On each side of a drone's camera ball, a cover closes the yoke's cheek over the tilt axle or the tilt motor's screws and leads. The cheek's flat outer face lies 35.5 mm from the ball's centre, measured along the tilt axis, and is 76 mm across. A ring of 69.2 mm outside diameter stands 1 mm proud of it to locate the cover. The tallest parts inside rise 9 mm from that face, within 12 mm of the axis. Yoke and covers roll 42° each way beneath a bracket 36 mm wide, whose underside is 55 mm above the ball's centre, with screw heads down to 53.6 mm. The cover sees rain and the wind of flight but carries no other load. Production takes 300 a year.

The bracket overhead decides the shape. A flat lid deep enough for the 9 mm parts would have a corner some 59 mm from the ball's centre, and at full roll that corner would strike the bracket. A piece of a sphere about the ball's centre keeps the same distance at every roll angle. With a 52 mm radius it passes 1.6 mm under the screw heads.

The cover is that sphere beyond 35.5 mm, so it is 16.5 mm high and 76 mm across, flush with the cheek. A 1.5 mm wall is enough for wind alone. Inside, it clears the 69.2 mm ring closely, which centres it while it is glued on. The glue also keeps the rain out of the seam, and no screw head breaks the surface. On the motor's side the leads come in through a 6 mm hole in the cheek, which opens to the 1 mm gap beside the ball. Rain can enter there, so the hole must be filled with silicone round the leads before the cover is glued on.

At 300 a year I print it in PA12 powder, which needs no mould. The same cover fits both sides.

The part in OpenSCAD (millimetres):

```openscad
// Cheek cap. The origin is the ball's centre, and z runs outward along the tilt axis.

$fn = 192;

BALL_R = 52;
CHEEK_Y = 33;
CHEEK_T = 2.5;
CAP_WALL = 1.5;

CHEEK_OUT = CHEEK_Y + CHEEK_T;

module cap() {
    rotate_extrude()
        intersection() {
            difference() {
                circle(r = BALL_R);
                circle(r = BALL_R - CAP_WALL);
            }
            translate([0, CHEEK_OUT])
                square([BALL_R, BALL_R + 1 - CHEEK_OUT]);
        }
}

cap();
```
